Needed: the piece that closes the gap between a thick copper terminal and the thin copper tube around it, making a vacuum capacitor tight for life. Each capacitor has one at either end, so 600 a year.

Taking the terminal's flange face as zero:
- The terminal rises from the flange and is 133 mm in diameter.
- The flange is 160.9 mm across. Two 3 mm vent holes on a 154 mm circle must stay open to the space beside them.
- The tube's bore is 161 mm. Its lip is 1 mm thick and ends at 9 mm.
- The joint to the terminal is brazed first, at 850 °C. The joint to the lip comes last and must not disturb that braze.
- The flange rests on the tube, so the air's load on the terminal does not pass through this piece.
- Air outside, high vacuum behind; baked at 400 °C.

Two joints made at different times call for a thin link, with one edge at the terminal and the other at the lip. Spinning 2 mm OFHC copper sheet needs only a simple former, and the bore is then turned to 133.1 mm for the braze.

The flat floor lies on the flange. The rim rises 9 mm to end flush with the lip, so the two edges melt together in one weld, well above the braze. The outside is 160.6 mm, which leaves 0.2 mm a side for dropping it into the tube.

The inner corner radius is 4 mm, twice the sheet, so the copper forms without thinning sharply. The outer radius is then 6 mm. The floor lifts off the flange from a diameter of 148.6 mm, and the vents at 154 mm open into that space.

The part in CadQuery (millimetres):

```python
"""Weld ring."""

import cadquery as cq

BRAZE_PLAY = 0.1
WELD_PLAY = 0.4
CAN_SEAT = 161
WELD_RING_T, WELD_RING_H, WELD_RING_R = 2, 9, 4
TERMINAL_D = 133

outer, inner = CAN_SEAT - WELD_PLAY, CAN_SEAT - WELD_PLAY - 2 * WELD_RING_T

trough = (
    cq.Workplane("XY", origin=(0, 0, WELD_RING_T))
    .circle(inner / 2)
    .extrude(WELD_RING_H)
    .edges("<Z")
    .fillet(WELD_RING_R)
)

result = (
    cq.Workplane("XY")
    .circle(outer / 2)
    .extrude(WELD_RING_H)
    .edges("<Z")
    .fillet(WELD_RING_R + WELD_RING_T)
    .cut(trough)
    .faces("<Z")
    .workplane(origin=(0, 0, 0))
    .hole(TERMINAL_D + BRAZE_PLAY)
)
```
